We need one of the two side plates of a 1 t clamp that lifts upright steel plate. Places are (across, up) in mm from the lift line and the lower tip of the cam's leg.

The two plates stand 31 mm apart. The lifted plate enters from below, into a throat from x = -15 to 16 that ends at y = 72. Between the side plates are welded a block (x 16 to 38, y 19 to 84) and a 14 mm bar at (33, 124). Also carried: a 15.8 mm cam shaft at (-30, 18), an M8 pivot bolt at (-63.5, 78), a 10 mm rivet at (-32, 136) and a 6 mm stop pin at (-32.5, 116).

A 14.9 mm pin's ends, 12.1 mm across flats, reach 4.5 mm past the inner face. They must slide upright on x = 0, centre from y = 98.5 to 136.9, and enter from above.

Per plate, the jaws push 13 kN outward at y = 39; proof is double. Stay within x = 49 and y = 160. Outdoor use, 4,000 a year.

The jaw force bends the fixed leg most at the throat's top, 33 mm above the force. There the leg is about 28 mm wide, so 10 mm of thickness gives 13 kN x 33 mm / 1,307 mm³ = 330 MPa, and 660 at proof. Only the throat's surroundings and the strip behind the sliding pin's groove need that thickness, so a 10 mm rib runs round the throat, down both legs and up behind the groove, and the rest is 6 mm.

At 4,000 a year I drop forge it, with 6 degrees of draft, rounded edges and a flat inner face. 23MnB4 can be welded first and then hardened to 38 HRC, which carries the proof stress. The throat's upper corners have a 7 mm radius, to spread the stress.

The groove for the sliding pin is milled 12.4 mm wide and 5 mm deep. It is open at the top for assembly, and its lower end at y = 91 stops the pin. The shaft's bore is 16 mm, for 0.2 mm of play. Shallow panels outside leave room for the rating.

CAD program (FreeCAD, mm):

```python
"""Back plate."""

import FreeCAD as App
import Part
from FreeCAD import Vector
from math import cos, radians, sin, sqrt, tan

PLATE_T = 6
RIB_T = 10
THROAT_LEFT, THROAT_RIGHT, THROAT_TOP, THROAT_R, BACK_EDGE = -15, 16, 72, 7, 45
PLATE_OUTLINE = [(THROAT_LEFT, 0, 15), (THROAT_LEFT, THROAT_TOP, THROAT_R), (THROAT_RIGHT, THROAT_TOP, THROAT_R), (THROAT_RIGHT, 4.5, 6),
                 (BACK_EDGE, 29, 36), (BACK_EDGE, 149, 32), (-7, 158.5, 100), (-46, 152, 32), (-79, 79, 20), (-44, 0, 19)]
RIB_OUTLINE = [(-47.5, -20, 0), (70, -20, 0), (70, 79, 0), (18.5, 120.5, 26), (30, 180, 0), (-30, 180, 0), (-18.5, 120.5, 26), (-47.5, 97, 16)]
PLATE_PANELS = [(0, 110.5, 16, 40), (-29.5, 54, 15, 50), (29, 54, 12, 35)]  # centre, width, height
DRAFT, EDGE_R, RIB_SLOPE, RIB_R = 6, 2, 40, 3
PANEL_DEPTH, PANEL_R, PANEL_SLOPE = 1, 3, 35
SHAFT_AT, LEVER_AT, SPACER_AT, STOP_AT = (-30, 18), (-63.5, 78), (-32, 136), (-32.5, 116)
SHAFT_HOLE, BOLT_HOLE, RIVET_HOLE, STOP_D = 16, 8.5, 10.2, 6
GROOVE_W, GROOVE_DEPTH, GROOVE_R = 12.4, 5, 4  # guides the eye pin
GROOVE_L = 100
CRANK = 32
CRANK_ANGLE = 141
CAM_SWING = 71
LINK_L = 113
EYE_PIN_D = 14.9


def linkage(swing):
    """With the cam turned open by swing: the eye pin's height."""
    angle = radians(CRANK_ANGLE + swing)
    x, y = SHAFT_AT[0] + CRANK * cos(angle), SHAFT_AT[1] + CRANK * sin(angle)
    return y + sqrt(LINK_L**2 - x**2)


EYE_PIN_Z = linkage(0)
STROKE = EYE_PIN_Z - linkage(CAM_SWING)
GROOVE_END = EYE_PIN_Z - STROKE - EYE_PIN_D / 2


def rounded(corners, z=0, inset=0):
    """The wire round counterclockwise corners (x, y, radius) at height z, moved in by inset."""
    up = Vector(0, 0, 1)
    points = [Vector(x, y, z) for x, y, radius in corners]
    bends = []
    for i, (x, y, radius) in enumerate(corners):
        point = points[i]
        before = up.cross((point - points[i - 1]).normalize())
        after = up.cross((points[(i + 1) % len(points)] - point).normalize())
        miter = (before + after) * (1 / (1 + before.dot(after)))
        if radius:
            side = 1 if before.cross(after).z > 0 else -1  # -1 in a hollow corner
            center = point + miter * (side * radius)
            reach = side * radius - inset
            middle = (before + after).normalize()
            bends.append([center - before * reach, center - middle * reach, center - after * reach])
        else:
            bends.append([point + miter * inset])
    edges = []
    for i, bend in enumerate(bends):
        edges.append(Part.LineSegment(bends[i - 1][-1], bend[0]).toShape())
        if len(bend) == 3:
            edges.append(Part.Arc(*bend).toShape())
    return Part.Wire(edges)


def tapered(corners, z, height, slope):
    """The solid from corners at z over height, its sides leaning in by slope."""
    inset = abs(height) * tan(radians(slope))
    return Part.makeLoft([rounded(corners, z), rounded(corners, z + height, inset)], True, True)


def rectangle(x, y, width, height, radius):
    """The corners of a rectangle centred on x, y."""
    return [(x + i * width / 2, y + j * height / 2, radius) for i, j in ((-1, -1), (1, -1), (1, 1), (-1, 1))]


def is_rib_edge(edge):
    """Whether edge runs along the foot or the top of the rib's sides."""
    center = edge.CenterOfMass
    level = any(abs(center.z - z) < 0.001 for z in (PLATE_T, RIB_T))
    return level and -60 < center.x < 60 and 0 < center.y < 170


def plate_forging():
    """The front plate as forged, rib up."""
    rib = tapered(RIB_OUTLINE, PLATE_T, RIB_T - PLATE_T, RIB_SLOPE)
    outline = tapered(PLATE_OUTLINE, 0, RIB_T + 1, DRAFT)
    plate = Part.makeBox(300, 400, PLATE_T, Vector(-150, -200, 0)).fuse(rib).removeSplitter()
    plate = plate.makeFillet(RIB_R, [edge for edge in plate.Edges if is_rib_edge(edge)])
    plate = plate.common(outline)

    sides = [face for face in plate.Faces if face.BoundBox.ZMin < 1 < face.BoundBox.ZMax]
    plate = plate.makeFillet(EDGE_R, [edge for side in sides for edge in side.Edges if edge.BoundBox.ZMin > 1])

    for x, y, width, height in PLATE_PANELS:
        panel = tapered(rectangle(x, y, width, height, PANEL_R), RIB_T, -PANEL_DEPTH, PANEL_SLOPE)
        plate = plate.cut(panel)
    return plate


PLATE_HOLES = [(SHAFT_AT, SHAFT_HOLE), (LEVER_AT, BOLT_HOLE), (SPACER_AT, RIVET_HOLE), (STOP_AT, STOP_D)]


def make_front_plate():
    groove = rounded(rectangle(0, GROOVE_END + GROOVE_L / 2, GROOVE_W, GROOVE_L, GROOVE_R))
    plate = plate_forging().cut(Part.Face(groove).extrude(Vector(0, 0, GROOVE_DEPTH)))
    for (x, y), diameter in PLATE_HOLES:
        plate = plate.cut(Part.makeCylinder(diameter / 2, RIB_T, Vector(x, y, 0)))
    return plate


result = make_front_plate().mirror(Vector(0, 0, 0), Vector(0, 0, 1))
Part.show(result)
```
